A lifting machine door carries guide rails on its steel stiles, and the guide blocks stand still on the frame. At each rail end something must hold a rubber buffer, 20 mm in diameter and 20 mm long with a 12 mm M6 stud, that meets the guide block before the rail can leave it. From the stile's face, the block's solid end lies between 17.5 and 29 mm; the stile's wall is 6 mm thick and reaches 31 mm outboard of the rail's centre line and 49 mm inboard. If the drive overruns, each buffer takes up to 2.2 kN, the door's weight included. An inductive switch for all metals, range 6 mm, also has to see the part: its face is 27 mm from the centre line, 16 mm above the stile. 1200 a year.

One solid block can be both buffer holder and switch target, so I mill it from 6061-T6: 50 x 40 mm and 35 mm high.

The buffer's thread lies 22 mm above the stile. The buffer then covers 12 to 32 mm and strikes the guide block's solid end above the rail. With a width of 50 mm the side of the block stands 25 mm from the centre line, 2 mm from the switch and well inside its range.

Two M6 screws hold it, set 16 mm to one side so that they miss the buffer's stud, and 20 mm apart along the push. At 2.2 kN the tipping moment is 2200 x 22 = 48,400 N mm. About the block's far edge that puts some 1.5 kN on the more loaded screw, which the thread in the 6 mm wall can take. As the screws stand 16 mm beside the push, it also twists the block, by 2200 x 16 = 35,200 N mm. Over their 20 mm that is 1,760 N sideways on each screw, and with 1,100 N of direct push 2.1 kN of shear. On the 20 mm² of an M6 that makes some 105 MPa, which a screw of class 8.8 bears. Friction alone may not hold it: about 9 kN of preload at 0.15 gives 1.35 kN a screw. The block can then turn until the screws bear in their 6.6 mm holes, by less than 2 degrees. That brings a corner 0.6 mm nearer the switch and still leaves 1.4 mm; after such an overrun the block must be squared and tightened again. The heads are sunk 7 mm, so nothing stands above the block.

The part in OpenSCAD (millimetres):

```openscad
// Door stop.

$fn = 96;

width = 50;
depth = 40;
height = 35;
level = 22;                     // height of the buffer's bore
d = 6;                          // screw size
holes = [[-16, -10], [-16, 10]];

clearance = 6.6;
head = 10;                      // ISO 4762 head diameter
buffer = 6;                     // bore for the buffer's screw
radius = 3;                     // upright corners

eps = 0.01;

module centred(width, height, radius) {
    offset(r = radius)
        offset(delta = -radius)
            square([width, height], center = true);
}

// Cylinders from z[0] to z[1] at these points.
module rounds(d, z, points = [[0, 0]]) {
    for (p = points)
        translate([p[0], p[1], z[0]])
            cylinder(d = d, h = z[1] - z[0]);
}

difference() {
    linear_extrude(height)
        centred(width, depth, radius);

    // Screw holes with counterbores for the heads
    rounds(clearance, [-eps, height + eps], holes);
    rounds(head + 1, [height - d - 1, height + eps], holes);

    // Buffer bore, from front to back
    rotate([90, 0, 0])
        rounds(buffer, [-depth, depth], [[0, level]]);
}
```
